- Front shell of an upright handle by which a hand guides a pipetting machine. It frames a separate control panel.
- Datum: the axis of a 12 mm square metal post, and the handle's foot. "Ahead" is toward the user.
- The post has cross holes for M3 screws from behind, at heights 20.5 and 40.5.
- The rear shell meets it along a curve: 2.5 ahead at height 28.5, 7 at 68.5, 7.5 at 98.5, 1.5 at 133.5, and 6 behind at 160.5.
- The control panel is bonded along another: 20.5 ahead at 58.5, 18.5 at 96.5, 10.3 at 127.5, 0 at 158.5.
- A round-ended volume label, 19 x 4.5 mm, stands upright at height 21.5.
- Load: 150 N sideways at height 48.5.
- Held for hours and wiped daily.
- 300 a year; it must open for repair.

A hand wants full oval sections that swell and lean, and two curved seams cross them. Printing PA12 powder makes that without a mould, which 300 a year would hardly pay for; paint closes the surface for wiping.

The wall is 2 mm. Low down, the part is a closed front shell; higher up it narrows to a rim that runs round the control panel. The handle is about 28 mm wide near the foot, for the fingers, and 43 mm beside the display.

Two bosses, 8 mm across, reach back to the post's front face. Screws from behind pull them against it, so the post is clamped between both shells and takes the 150 N directly. The bosses have 4 mm holes for metal inserts, which survive repeated opening, and end inside the wall so that nothing shows.

The label lies in a recess 0.5 mm deep. A groove of the same depth marks a collar near the foot.

The model, in FreeCAD:

```python
"""Handle front, in the coordinates of the machine's moving carriage, which bears the handle: the post's axis is at x = 0, y = -134, the handle's foot at z = 51.5, and ahead is -y."""

import math
import FreeCAD as App
import Part
from FreeCAD import Vector

X, Y = Vector(1, 0, 0), Vector(0, 1, 0)
STEM_Y = -134
STEM_W = 12
HANDLE_WALL, HANDLE_FOOT, COLLAR_Z, HANDLE_END = 2, 51.5, 61, 57
HANDLE = (  # z, half width, back, front, fullness behind, fullness in front
    (42, 12.5, -120.5, -145.5, 2.4, 2.4), (62, 14.2, -119.5, -148.5, 2.4, 2.4), (83, 16.5, -118.5, -152.5, 2.4, 2.4), (104, 18, -120, -157, 2.4, 2.5),
    (125, 18.2, -123, -159.8, 2.4, 2.8), (146, 19, -125, -159.6, 2.4, 3.6), (167, 21, -126, -153.6, 2.6, 5), (188, 21.7, -124, -146.6, 3, 6),
    (209, 21.3, -119, -139.6, 3.4, 6), (230, 20, -113, -132.6, 3.6, 6), (251, 18, -106.5, -125.6, 3.6, 6))
PARTING = ((-132, 40), (-136.5, 80), (-141, 120), (-141.5, 150), (-135.5, 185), (-128, 212), (-114, 255))
FACE_SEAM = ((-162, 100), (-154.5, 110), (-153.3, 128), (-152.5, 148), (-144.3, 179), (-134, 210), (-119, 255))
FACE_AT, FACE_LEAN = (0, -149.6, 179), 18.4  # middle of the control panel's touch wheel, and the panel's lean in degrees
LABEL_Z, LABEL, SEAM = 73, (19, 4.5), (0.8, 0.5)  # recess for the volume label; the collar's seam, wide and deep
FACE = App.Placement(Vector(*FACE_AT), App.Rotation(X, 90 - FACE_LEAN))

SCREW_Y = STEM_Y + STEM_W / 2 + 3  # bearing face of the screws' heads
SCREW_ZS = (72, 92)
SCREW_LENGTH, SCREW_GRIP = 20, STEM_W + 3


def block(x0, x1, y0, y1, z0, z1):
    return Part.makeBox(x1 - x0, y1 - y0, z1 - z0, Vector(x0, y0, z0))


def rods(d, start, end):
    """A cylinder at each handle screw, from start to end ahead of the head's bearing face."""
    return [Part.makeCylinder(d / 2, end - start, Vector(0, SCREW_Y - start, z), -Y) for z in SCREW_ZS]


def upright_slot(z, length, width, y):
    """Face of a slot in x and z, at that y."""
    r, h = width / 2, (length - width) / 2
    a, b = Vector(r, y, z - h), Vector(r, y, z + h)
    c, d = Vector(-r, y, z + h), Vector(-r, y, z - h)
    return Part.Face(Part.Wire([
        Part.LineSegment(a, b).toShape(),
        Part.Arc(b, Vector(0, y, z + length / 2), c).toShape(),
        Part.LineSegment(c, d).toShape(),
        Part.Arc(d, Vector(0, y, z - length / 2), a).toShape()]))


def handle_section(z, half, back, face, n_back, n_face, w):
    """A full oval, w inside the handle's skin."""
    mid, deep, points = (back + face) / 2, (back - face) / 2 - w * 1.04, []
    for k in range(32):
        a = math.tau * k / 32
        n = n_back if math.cos(a) > 0 else n_face
        reach = (abs(math.sin(a)) ** n + abs(math.cos(a)) ** n) ** (-1 / n)
        points.append(Vector(reach * (half - w) * math.sin(a), mid + reach * deep * math.cos(a), z))
    curve = Part.BSplineCurve()
    curve.interpolate(Points=points, PeriodicFlag=True, Parameters=[float(k) for k in range(33)])
    return Part.Wire([curve.toShape()])


def handle_body(w):
    body = Part.makeLoft([handle_section(*row, w) for row in HANDLE], True, False, False, 8)
    end = Part.makeCylinder(180 - w, 120, Vector(0, HANDLE_END - 180, -80))
    body = body.common(end.transformed(FACE.toMatrix()))
    return body.cut(block(-30, 30, -170, -100, 0, HANDLE_FOOT + w))


def ahead_of(seam):
    """All that lies in front of a line in the handle's side view."""
    points = [Vector(0, y, z) for y, z in seam]
    curve = Part.BSplineCurve()
    curve.interpolate(points)
    back = Part.makePolygon([points[-1], Vector(0, -180, seam[-1][1]), Vector(0, -180, seam[0][1]), points[0]])
    face = Part.Face(Part.Wire([curve.toShape()] + back.Edges))
    return face.extrude(X * 30).fuse(face.extrude(X * -30))


def handle_skin():
    collar = block(-30, 30, -170, -100, COLLAR_Z - SEAM[0] / 2, COLLAR_Z + SEAM[0] / 2)
    label = upright_slot(LABEL_Z, *LABEL, STEM_Y).extrude(Y * -30)
    core = handle_body(SEAM[1])
    skin = handle_body(0)
    for mark in (collar, label):
        skin = skin.cut(mark.cut(core))
    skin = skin.cut(handle_body(HANDLE_WALL))
    hole = STEM_W / 2 + 0.2
    skin = skin.cut(block(-hole, hole, STEM_Y - hole, STEM_Y + hole, HANDLE_FOOT, HANDLE_FOOT + HANDLE_WALL))
    return skin.cut(block(-4.5, 4.5, STEM_Y, STEM_Y + STEM_W / 2 + 4.2, HANDLE_FOOT, HANDLE_FOOT + HANDLE_WALL))  # way for a cable behind the post; it lies in the rear shell


def handle_bosses(d, start, end):
    """Bosses that end inside the handle's wall."""
    body = handle_body(HANDLE_WALL / 2)
    return [rod.common(body) for rod in rods(d, start, end)]


shell = handle_skin().common(ahead_of(PARTING))
shell = shell.cut(ahead_of(FACE_SEAM))
for boss in handle_bosses(8, SCREW_GRIP, 35):
    shell = shell.fuse(boss)
for bore in rods(4, SCREW_GRIP, SCREW_LENGTH + 2):
    shell = shell.cut(bore)

result = shell
Part.show(result)
```
